- Turns a control surface: a pushrod pulls and pushes on this lever, which stands on the surface's flat skin.
- Datum: the skin face it stands on. The hinge axis lies 13.7 mm below that face and 5 mm ahead of the lever's centre. The face is flat only from there aft: ahead of it the skin curves away round the hinge axis.
- Below: one M4 screw comes up through a 4.5 mm hole in the skin and enters by 6.5 mm.
- Above: the pushrod's ball must sit 20 mm over the skin. Ball 6 mm wide with a 3 mm bore; the eye round it is 10 mm across and 4 mm wide, and the rod's neck behind the eye is 5.5 mm thick. It is held by an M3 × 12 screw across the rod's direction.
- The surface swings by ±30°, and the rod must not touch the lever.
- Pushrod force: up to 210 N either way when the servo stalls.
- Sea water and spray. Both screws and the ball are stainless steel.
- 50 a year.

The worst load is 210 N at 20 mm: 4.2 N·m that tries to tip the lever off one screw. The base is therefore 18 mm across. Prying aft about its edge, 9 mm from the centre, loads the M4 screw with 470 N. Ahead, the flat skin ends 5 mm from the centre and the base overhangs the curve, so a forward pull loads the screw with 840 N, which it still carries easily. The thread is 7.6 mm deep.

Above the base a cone leads into a 14 mm post, which ends 25 mm above the skin. A 6.1 mm slot takes the 6 mm ball between two cheeks, so the pin is held on both sides. The slot starts 11 mm up, 4 mm below the eye, to let the rod swing.

Flats 12 mm apart give the pin's head a seat and match its 12 mm length. One cheek has a plain hole, the other is tapped M3.

A round body with a slot suits a lathe and a short milling step. I use 6061-T6 aluminium. Left bare, it resists sea water fairly well by itself if rinsed after use, but the stainless screws and ball make it corrode where they touch it, worst in the threads. So it must be anodised before it is fitted, and both screws set in threadlocker that fills their threads.

The part in CadQuery (millimetres):

```python
"""Horn."""

import cadquery as cq

HORN_D = 18
HORN_POST_D = 14
HORN_CONE = 6
HORN_PIN = 20
HORN_H = 25
HORN_SLOT, HORN_SLOT_W, HORN_FLATS, HORN_FLAT_Z = 11, 6.1, 12, 15
HORN_TAP = 7.6
HORN_DRILL = 8.7
SIDES = (-1, 1)

r, post = HORN_D / 2, HORN_POST_D / 2

horn = (
    cq.Workplane("XZ")
    .polyline([(0, HORN_H), (post - 1, HORN_H), (post, HORN_H - 1), (post, HORN_CONE), (r, 1.5), (r, 0), (0, 0)])
    .close()
    .revolve(360, (0, 0, 0), (0, 1, 0))
)

tap = cq.Workplane("XY").circle(4 / 2).extrude(HORN_TAP)
drill = cq.Workplane("XY").circle(3.3 / 2).extrude(HORN_DRILL)
horn = horn.cut(tap).cut(drill)

slot = (
    cq.Workplane("XY", origin=(0, 0, HORN_SLOT))
    .rect(HORN_SLOT_W, HORN_D)
    .extrude(HORN_H - HORN_SLOT)
)
flats = (
    cq.Workplane("XY", origin=(0, 0, HORN_FLAT_Z))
    .pushPoints([(s * (HORN_FLATS / 2 + r) / 2, 0) for s in SIDES])
    .rect(r - HORN_FLATS / 2, HORN_D)
    .extrude(HORN_H - HORN_FLAT_Z)
)
horn = horn.cut(slot).cut(flats)

pin = cq.Workplane("YZ", origin=(0, 0, HORN_PIN))
horn = horn.cut(pin.circle(3.1 / 2).extrude(-r))
pin = cq.Workplane("YZ", origin=(0, 0, HORN_PIN))
horn = horn.cut(pin.circle(3 / 2).extrude(r))

result = horn
```
